- Front and sides of the carriage that climbs a lift column and carries two arms.
- Datum: bottom edge, outer front face, mid-width.
- A channel of 8 mm sheet, 200 mm wide, closes the back. It meets the sides 138 mm behind the datum.
- The column's opening is 220 mm wide.
- Arm plates are welded round the front at heights of 15 to 35 and 225 to 245 mm.
- Sliders push with 43 kN, one way at 55 mm height and the other way at 830 mm.
- A rubber guard has M8 screws 60 mm each side, at 375, 515 and 655 mm.
- Inside, a rope stud's hexagon at 730 to 740 mm must be reached with a spanner. It stands 71 mm to one side and 112 mm behind the datum, and rises by up to 70 mm as the rope is tightened. The opening's cover has M6 screws 134 mm apart at 775 mm.
- Two 5 mm pins, 48 mm each side at 62.5 mm, are driven out through the front.
- 1,000 a year.

Folding front and sides from one sheet keeps lengthwise seams off the front corners, where the arm plates load them. The piece is laser-cut from 10 mm S355MC, the cold-forming grade, folded to a U and tapped. The inside radius is 15 mm, 1.5 times the thickness, for cold bending. The cover's two M6 holes come within 6 mm of the bends and the guard's six M8 holes within 12 mm. Nearer than twice the thickness, folding can pull holes oval, so all eight are drilled after it.

At 200 mm wide it leaves 10 mm a side in the column's opening. It is 850 mm high, so that the centres of both slider levels lie on its walls.

Bending is greatest just above the upper arm plate: 43 kN × 585 mm = 25 kN·m. With the back channel the box has about 460 cm³ at its front face, which gives 54 MPa there.

The service opening, 110 × 90 mm with rounded corners, starts level with the stud's hexagon. It lies close to the upper sliders, where the moment has dropped below 5 kN·m.

Two 7 mm holes let the 5 mm pins be punched out.

The model, in CadQuery:

```python
"""Carriage body.

The origin is at mid-width, 55 mm below the bottom edge and 50 mm behind the outer front face; x points forward, z up.
"""

import cadquery as cq

CAR_FRONT, CAR_SEAM, CAR_W, CAR_T, CAR_R, CAR_Z, CAR_TOP = 50, -88, 200, 10, 15, 55, 905
PLATE_T = 20
LOWER_Z = 70
GUARD_Z = 570
GUARD_SCREWS = (120, 140)
HATCH_Z = 830
HATCH_SCREWS = 134
EAR_Z = LOWER_Z + PLATE_T
BLOCK_T = 15
BAR_Y = 48
PUNCH_HOLE = 7
BLOCK_Z = EAR_Z + PLATE_T
CROSS_PIN_Z = BLOCK_Z + BLOCK_T / 2


def channel(front, width, radius):
    """A block from the seam to the front, its two front corners rounded."""
    return (
        cq.Workplane("XY", origin=(CAR_SEAM, 0, CAR_Z))
        .box(front - CAR_SEAM, width, CAR_TOP - CAR_Z, centered=(False, True, False))
        .edges("|Z and >X")
        .fillet(radius)
    )


def front_plane(z):
    return cq.Workplane("YZ", origin=(CAR_FRONT, 0, z))


body = channel(CAR_FRONT, CAR_W, CAR_R + CAR_T).cut(
    channel(CAR_FRONT - CAR_T, CAR_W - 2 * CAR_T, CAR_R)
)

# its lower edge is level with the bottom of the rope stud's hexagon
hatch = front_plane(HATCH_Z).rect(110, 90).extrude(-CAR_T).edges("|X").fillet(10)
hatch_screws = front_plane(HATCH_Z).rarray(HATCH_SCREWS, 1, 2, 1).circle(6 / 2).extrude(-CAR_T)
guard_screws = front_plane(GUARD_Z).rarray(*GUARD_SCREWS, 2, 3).circle(8 / 2).extrude(-CAR_T)
# the 5 mm pins are punched out through these
punch_holes = (
    front_plane(CROSS_PIN_Z)
    .pushPoints([(BAR_Y, 0), (-BAR_Y, 0)])
    .circle(PUNCH_HOLE / 2)
    .extrude(-CAR_T)
)

result = body.cut(hatch).cut(hatch_screws).cut(guard_screws).cut(punch_holes)
```
